- Houses the gap sensor's circuit board on the side of a laser cutting head.
- Datum: centre of the box on the head's flat side, z outward, x along the head.
- Head: M3 threads at x = ±35.
- Board: 58 × 26 × 1.6 mm, two M3 holes at x = ±25, parts up to 7 mm high on the side toward the head. Its leads leave from the other side.
- Connections in the outer face: a panel plug with an M10 × 0.75 stud, which screws into the wall without a nut, at (7.8, −5) and a 3.5 mm coaxial lead in a 6 mm bush at (−6, −5).
- Hose fittings on the head begin 18 mm from the centre line, on one side.
- Hot spatter and metal dust; the circuit is sensitive to stray fields.
- 200 a year.

Spatter rules out a plastic case, and a metal one also screens the oscillator. At this number a block of 6061 milled in two set-ups needs no tooling. The head's flat side closes the open face, with sealant between, so there is no lid to make.

The box is 80 × 34 × 26 mm. Half its width is 17 mm, which just clears the fittings. A first pocket, 61 × 29 mm and 9 mm deep, takes the board with 1.5 mm all round and leaves 2.5 mm side walls. The board screws to the ledge at the pocket's floor, with 7.4 mm below it for its parts.

A smaller pocket, 34 × 25 mm, goes on to 22 mm deep for the leads and the back of the plug. It leaves a 4 mm outer wall for the two connections.

The end blocks are 9.5 mm thick and carry the long M3 screws, with their heads sunk.

The part in build123d (millimetres):

```python
"""Sensor box."""

import math
from collections import namedtuple
from build123d import *

Bolts = namedtuple("Bolts", "size length grip points")  # grip: from the joint face to under the head
CENTRE = ((0, 0),)


def on_z(z, way=1, at=(0, 0)):
    return Plane((*at, z), x_dir=(1, 0, 0), z_dir=(0, 0, way))


PITCH = {3: 0.5, 4: 0.7, 5: 0.8, 6: 1, 8: 1.25, 10: 1.5, 12: 1.75, 16: 2}
CLEARANCE = {3: 3.4, 4: 4.5, 5: 5.5, 6: 6.6, 8: 9, 10: 11, 12: 13.5, 16: 17.5}
COUNTERBORE = {3: 6.5, 4: 8, 5: 10, 6: 11, 8: 15, 10: 18, 12: 20, 16: 26}
BOARD_T = 1.6
SENSOR_BOARD = (58, 26)
SENSOR_BOX = (80, 34)
SENSOR_BOX_H = 26
SENSOR_LEDGE = 9
SENSOR_BOARD_BOLTS, SENSOR_BOX_BOLTS = Bolts(3, 6, BOARD_T, ((-25, 0), (25, 0))), Bolts(3, 25, 19.5, ((-35, 0), (35, 0)))
SENSOR_LEADS = ((7.8, -5), (-6, -5))
SENSOR_BUSH_D = 6
SENSOR_LID = 4
SENSOR_SOCKET = (10, 0.75)


def half_section(profile):
    """The half section of a round piece from its corners (diameter, z) or (diameter, z, chamfer)."""
    with BuildSketch(Plane.XZ) as sketch:
        Polygon(*chamfered(profile), align=None)
    return sketch.sketch.faces()[0]


def chamfered(profile):
    """The corners of a profile as (radius, z), with its chamfers cut."""
    spots, out = [Vector(p[0] / 2, p[1]) for p in profile], []
    for k, (corner, p) in enumerate(zip(profile, spots)):
        sides = [p + (q - p).normalized() * corner[2] for q in (spots[k - 1], spots[(k + 1) % len(spots)])] if len(corner) > 2 else [p]
        out += [(q.X, q.Y) for q in sides]
    return out


def outline(plane, points):
    """A flat face from corners (x, y) or (x, y, radius)."""
    with BuildSketch() as sketch:
        Polygon(*(p[:2] for p in points), align=None)
        for x, y, radius in (p for p in points if len(p) > 2):
            fillet(sketch.vertices().sort_by_distance((x, y, 0))[0], radius)
    face = sketch.faces()[0]
    return plane * (face if face.normal_at().Z > 0 else -face)


def oblong(plane, x0, x1, y0, y1, radius=None):
    return outline(plane, [(x, y, radius) if radius else (x, y) for x, y in ((x0, y0), (x1, y0), (x1, y1), (x0, y1))])


def rounds(plane, profile, points=CENTRE, mode=Mode.ADD):
    """Adds or cuts a round shape at each point of a plane."""
    shape = Solid.revolve(half_section(profile), 360, Axis.Z)
    add([plane.location * Pos(*p) * shape for p in points], mode=mode)


def boss(plane, d, height, points=CENTRE, taper=0, mode=Mode.ADD):
    """A round boss that stands on the plane."""
    rounds(plane, [(0, 0), (d, 0), (d - 2 * height * math.tan(math.radians(taper)), height), (0, height)], points, mode)


def bore(plane, d, depth, points=CENTRE):
    """A flat-bottomed or through hole, down from the plane."""
    boss(plane.offset(-depth), d, depth, points, mode=Mode.SUBTRACT)


def thread_depth(bolts):
    return math.ceil(2 * (bolts.length - bolts.grip + 1.5 * PITCH[bolts.size])) / 2


def tap(plane, bolts):
    """Blind tapped holes under a joint face, drilled two pitches deeper than the thread."""
    d, core, depth = bolts.size, round(bolts.size - PITCH[bolts.size], 1), thread_depth(bolts)
    deep = depth + 2 * PITCH[d]
    rounds(plane, [(0, 0), (d, 0), (d, -depth), (core, -depth), (core, -deep), (0, -deep - 0.182 * core)], bolts.points, Mode.SUBTRACT)


def clear(plane, bolts, thickness=None):
    """Clearance holes above a joint face, counterbored where the piece is thicker than the grip."""
    d, wide = CLEARANCE[bolts.size], COUNTERBORE[bolts.size]
    top = [(d, bolts.grip), (wide, bolts.grip), (wide, thickness), (0, thickness)] if thickness else [(d, bolts.grip), (0, bolts.grip)]
    rounds(plane, [(0, 0), (d, 0), *top], bolts.points, Mode.SUBTRACT)


def sensor_rooms():
    """The pocket for the board, and the one for its leads: outline and depth."""
    x, y = SENSOR_BOARD[0] / 2 + 1.5, SENSOR_BOARD[1] / 2 + 1.5
    return (oblong(on_z(0), -x, x, -y, y, 3.5), SENSOR_LEDGE), (oblong(on_z(0), -17, 17, 2 - y, y - 2, 3.5), SENSOR_BOX_H - SENSOR_LID)


(length, width), ledge = SENSOR_BOX, on_z(SENSOR_LEDGE, -1)
with BuildPart() as box:
    extrude(oblong(on_z(0), -length / 2, length / 2, -width / 2, width / 2, 4), SENSOR_BOX_H)
    for room, depth in sensor_rooms():
        extrude(room, depth, mode=Mode.SUBTRACT)
    bore(on_z(SENSOR_BOX_H), SENSOR_SOCKET[0], SENSOR_LID, SENSOR_LEADS[:1])
    bore(on_z(SENSOR_BOX_H), SENSOR_BUSH_D, SENSOR_LID, SENSOR_LEADS[1:])
    tap(ledge, SENSOR_BOARD_BOLTS)
    clear(on_z(0), SENSOR_BOX_BOLTS, SENSOR_BOX_H)

result = box.part
```
